Three vacuum units ride on top of a robot's elbow and need a common mount. Positions are from the centre of a cable hole in the elbow, x forward, y left.

- Elbow: a machined pad from x −52 to 52, 40 mm wide, with M6 threads at x ±38, y 0. The cable hole is 16 mm, and its rubber grommet also seals in the mount.
- Filter with switch, 112 g: 56 × 38 mm; M4 screws at (−34, 14) and (34, −14) from its centre.
- Ejector, 160 g: 92 × 36; screws at (−52, −13) and (52, 13).
- Twin valve, 190 g: 96 × 30; screws at (−54, −10) and (54, 10).
- Filter and ejector lie in line, 21 mm between their ports, for a short push-in tube.
- Each unit must come off from above, as must the mount.
- Quick arm moves, oil mist. 300 a year.

The three units weigh under half a kilogram, so a flat plate does. What sets its thickness is the thread: 4 mm steel takes the M4 screws directly, and nobody needs to reach a nut under the overhanging ends.

I put filter and ejector in one row at y −35, at x −64 and 35, which gives the 21 mm between ports. The valve goes on the other side, at x 64, y 34. Between the rows a free lane runs along the middle. The two M6 screws and the grommet lie there, so the plate can be unscrewed with all units in place.

That makes a plate of 236 × 120 mm, reaching 56 mm past the pad at the rear and 76 at the front. The grommet's hole is 18 mm, 2 more than the elbow's, for the grommet's wider upper part.

It is laser cut from S235, tapped in a jig, tumbled because hands work round it, and powder coated black with the six M4 threads plugged, as the coat would keep the screws out.

The model, in build123d:

```python
"""Valve bracket. x runs forward from its rear edge, so the centre of the elbow's cable hole lies at x 108, y 0; z runs up from its underside, which lies on the elbow's pad."""

import math
from typing import NamedTuple
from build123d import *

PITCH = {3: 0.5, 4: 0.7, 5: 0.8, 6: 1, 8: 1.25, 10: 1.5, 12: 1.75, 14: 2, 16: 2}
TAP_DRILL = {3: 2.5, 4: 3.3, 5: 4.2, 6: 5, 8: 6.8, 10: 8.5, 12: 10.2, 14: 12, 16: 14}
CLEARANCE = {3: 3.4, 4: 4.5, 5: 5.5, 6: 6.6, 8: 9, 10: 11, 12: 13.5, 16: 17.5}


def face_z(z, way=1, x=0, y=0):
    return Plane((x, y, z), x_dir=(1, 0, 0), z_dir=(0, 0, way))


def grid(us, vs):
    return [(u, v) for u in us for v in vs]


def span(limits):
    return limits[1] - limits[0]


def middle(limits):
    return (limits[0] + limits[1]) / 2


class Screws(NamedTuple):
    """A screwed joint. The heads bear on the plane; grip is what they clamp, sink the counterbore over them, through the wall that is tapped right through, deeper what a blind thread has to spare, passage how far a grease port is drilled on; flush heads are countersunk under the plane."""
    plane: Plane
    points: list
    size: int
    length: float
    grip: float
    sink: float = 0
    through: float = 0
    deeper: float = 0
    passage: float = 0
    flush: bool = False

    @property
    def thread(self):
        return self.through or math.ceil(self.length - self.grip + 1.5 * PITCH[self.size]) + self.deeper

    @property
    def drilled(self):
        return self.through or self.passage or self.thread + math.ceil(2.5 * PITCH[self.size])

    def seen_from(self, plane):
        return self._replace(plane=Plane(plane.location.inverse() * self.plane.location))


VALVE_PAD_Z = 280
BRACKET_T = 4
VALVE_EAR = 6
BRACKET_X, BRACKET_WIDTH = (0, 236), 120
BRACKET_SCREWS = Screws(face_z(VALVE_PAD_Z + BRACKET_T), grid((70, 146), (0,)), 6, 16, BRACKET_T, through=26)
VALVE_LEAD_X, VALVE_LEAD_D = 108, 16
VACUUM_Y = -35
VALVE_UNITS = [((44, VACUUM_Y), 56, 38, 34), ((143, VACUUM_Y), 92, 36, 42), ((172, 34), 96, 30, 56)]
VALVE_EARS = [[(way * (length / 2 + 6), hand * way * (width / 2 - 5)) for way in (-1, 1)] for (_, length, width, _), hand in zip(VALVE_UNITS, (-1, 1, 1))]
VALVE_SCREWS = Screws(face_z(VALVE_PAD_Z + BRACKET_T + VALVE_EAR), [(x + u, y + v) for ((x, y), *_), ears in zip(VALVE_UNITS, VALVE_EARS) for u, v in ears], 4, 10, VALVE_EAR, through=BRACKET_T)


def spun(profile, plane=Plane.XY):
    """A solid of revolution about the plane's normal, from (radius, height) points."""
    outline = Face(Wire.make_polygon([(r, 0, z) for r, z in profile]))
    return Solid.revolve(outline, 360, Axis.Z).moved(plane.location)


def cut(*tools):
    for tool in tools:
        add(tool, mode=Mode.SUBTRACT, clean=False)


def pattern(plane, points, profile):
    tool = spun(profile)
    return [[tool.moved(plane.location * Pos(*p)) for p in points]]


def tapped(*joints):
    """The threads that the screws go into, at their major diameter; a stud or plug has its spot face."""
    tools = []
    for s in joints:
        major, core, face = s.size / 2, TAP_DRILL[s.size] / 2, spot_face(s) / 2
        head = [(0, s.sink), (face, s.sink), (face, 0), (major, 0)] if s.sink and not s.grip else [(0, 0.5), (major, 0.5)]
        end = [(major, -s.through - 0.5), (0, -s.through - 0.5)] if s.through else [(major, -s.thread), (core, -s.thread), (core, -s.drilled), (0, -s.drilled - 0.6 * core)]
        tools += pattern(s.plane.offset(-s.grip), s.points, head + end)
    return tools


def spot_face(s):
    return {6: 22, 12: 32}.get(s.size, 0)


def holes(points, d):
    with BuildSketch() as round_holes, Locations(*points):
        Circle(d / 2)
    return round_holes.sketch


def passing(screws):
    return holes(screws.points, CLEARANCE[screws.size])


def flat_piece(blank, thickness, *machined):
    with BuildPart() as piece:
        extrude(blank, amount=thickness, dir=(0, 0, 1))
        if machined:
            cut(*machined)
    return piece.part


def valve_bracket_blank():
    with BuildSketch() as blank:
        with Locations((middle(BRACKET_X), 0)):
            RectangleRounded(span(BRACKET_X), BRACKET_WIDTH, 10)
        add([passing(BRACKET_SCREWS), holes([(VALVE_LEAD_X, 0)], VALVE_LEAD_D + 2)], mode=Mode.SUBTRACT)
    return blank.sketch


VALVE_THREADS = VALVE_SCREWS.seen_from(face_z(VALVE_PAD_Z))

result = flat_piece(valve_bracket_blank(), BRACKET_T, *tapped(VALVE_THREADS))
```
